A lift cylinder's rod eye runs on a roller bearing in the middle of a fork, and two of these parts keep it there, one on each side. The fork's plates are 100 mm apart as drawn, but they are welded, so that the real distance varies. The pin through them is 34.96 mm in diameter. The bearing's inner ring is 36 mm wide, and its end faces reach from the 35 mm bore to 45.5 mm diameter. Outside that, the outer ring and the eye turn and must not be touched.

Side forces are small. The stack needs a little end play. Four a year.

This is a plain sleeve on the pin that bears on the inner ring only. Its outside is 45 mm, just inside the ring's 45.5 mm face, so the turning parts stay free. The bore is 35.3 mm: loose on the pin, as the part centres nothing.

By the drawing each side has (100 - 36) / 2 = 32 mm. I make the sleeve 31.8 mm long, which leaves 0.4 mm of play in all. The fork's true width is known only after welding, so the last cut on the end face is made to measure. That is cheaper than machining the fork's inner faces.

C45 tube turns cleanly and its faces stand up to the ring. Both ends have 0.5 mm chamfers, so it can go in either way round.

CAD program (CadQuery, mm):

```python
"""Tail spacer."""

import cadquery as cq

EYE_BEARING = (35, 62, 36)
ARM_BOX = (100, 80, 8)
PIN_PLAY = 0.2
EYE_D = EYE_BEARING[0]


def make_tail_spacer():
    h = (ARM_BOX[0] - EYE_BEARING[2]) / 2 - PIN_PLAY  # faced to suit the welded fork
    return (
        cq.Workplane("XY")
        .circle(45 / 2)
        .circle((EYE_D + 0.3) / 2)
        .extrude(h)
        .edges("%CIRCLE")
        .chamfer(0.5)
    )


result = make_tail_spacer()
```
